The front door of a vending kiosk is a 1.5 mm steel skin with an upright box-section stile near each side. Cross members are needed to tie the stiles together and stiffen the skin.

- Datum: the skin's inner face and the inner face of the hinge-side stile.
- The other stile's inner face is 730 mm away. Both stiles stand 40 mm deep off the skin.
- The member lies on the skin and is joined for good to it and to both stiles.
- On one of the two members, a lug for the door stay is welded to the back, 130 mm from the datum stile. When the open door is pushed against its stop, the lug pulls with 450 N square to the door.
- Indoors; it is never taken out.
- Two per door, 600 a year, all alike.

The stay's pull decides the section. Taken as a beam on two supports, 450 N at 130 mm from one end of a 730 mm span bends it with 450 × 130 × 600 / 730 = 48,000 N mm. A 20 × 20 × 2 mm square tube with its rounded corners has a section modulus of about 725 mm³, so it sees 66 MPa even if the skin helps with nothing. S235 carries that easily, and the tube takes up only half of the stiles' depth.

Both members are the same, so there is one length to saw: 730 mm, square at both ends. Flat tube walls lie well against skin and lug for welding.

Welding closes both ends. A 10 mm hole in one wall at mid-length lets the hot air out; without it, the air would blow through the last of the weld.

CAD program (build123d, mm):

```python
"""Door rail. It runs along z from the datum stile's inner face, with its axis on x = y = 0.
The skin's inner face is at x = -10. On the door y points up, so the vent faces down, clear of the skin."""

import math
from build123d import *

def grid(us, vs):
    return [(u, v) for u in us for v in vs]


def around(centre, half):
    return (centre - half, centre + half)


X, Y, Z = Vector(1, 0, 0), Vector(0, 1, 0), Vector(0, 0, 1)
CUT = Mode.SUBTRACT
POST_TUBE = (20, 40)
HEADER_TUBE = (20, 20)
TUBE_WALL = 2
TUBE_R = 3
TUBE_VENT = 10
STILE_X = 375
DOOR_SPAN = STILE_X - POST_TUBE[0] / 2


def across(axis, at):
    """The sketch plane square to an axis: (y, z) across X, (x, z) across Y, (x, y) across Z."""
    return {"X": Plane.YZ.offset(at), "Y": Plane.XZ.offset(-at), "Z": Plane.XY.offset(at)}[axis]


def outline(corners):
    """A sketch through corners (u, v) or (u, v, radius)."""
    points, turns = [Vector(c[0], c[1]) for c in corners], []
    for k, corner in enumerate(corners):
        here = points[k]
        back, on = (points[k - 1] - here).normalized(), (points[(k + 1) % len(points)] - here).normalized()
        radius, half = (corner[2] if len(corner) > 2 else 0), math.radians(back.get_angle(on)) / 2
        reach = radius / math.tan(half)
        turns.append((here + back * reach, here + (back + on).normalized() * (radius / math.sin(half) - radius), here + on * reach) if radius else (here,))
    with BuildSketch() as sketch:
        with BuildLine():
            for last, turn in zip(turns[-1:] + turns, turns):
                if (turn[0] - last[-1]).length > 1e-6:
                    Line(last[-1], turn[0])
                if len(turn) == 3:
                    ThreePointArc(*turn)
        make_face()
    return sketch.sketch


def panel(u0, u1, v0, v1, radius=0):
    return outline([(u0, v0, radius), (u1, v0, radius), (u1, v1, radius), (u0, v1, radius)])


def window(centre, width, height, radius=0):
    return panel(*around(centre[0], width / 2), *around(centre[1], height / 2), radius)


def prism(axis, sketch, start, end, mode=Mode.ADD):
    """Extrudes a sketch along an axis."""
    extrude(across(axis, start) * sketch, amount=end - start, dir={"X": X, "Y": Y, "Z": Z}[axis], mode=mode)


def rounds(axis, centres, d, start, end, mode=Mode.ADD):
    with BuildSketch() as sketch:
        with Locations(*centres):
            Circle(d / 2)
    prism(axis, sketch.sketch, start, end, mode)


def holes(axis, centres, d, start, end):
    rounds(axis, centres, d, start, end, CUT)


size = HEADER_TUBE
length = 2 * DOOR_SPAN
vents = None

with BuildPart() as part:
    prism("Z", window((0, 0), *size, TUBE_R), 0, length)
    prism("Z", window((0, 0), size[0] - 2 * TUBE_WALL, size[1] - 2 * TUBE_WALL, TUBE_R - TUBE_WALL), 0, length, CUT)
    holes("Y", grid([0], vents or [length / 2]), TUBE_VENT, -size[1] / 2, 0)

result = part.part
```
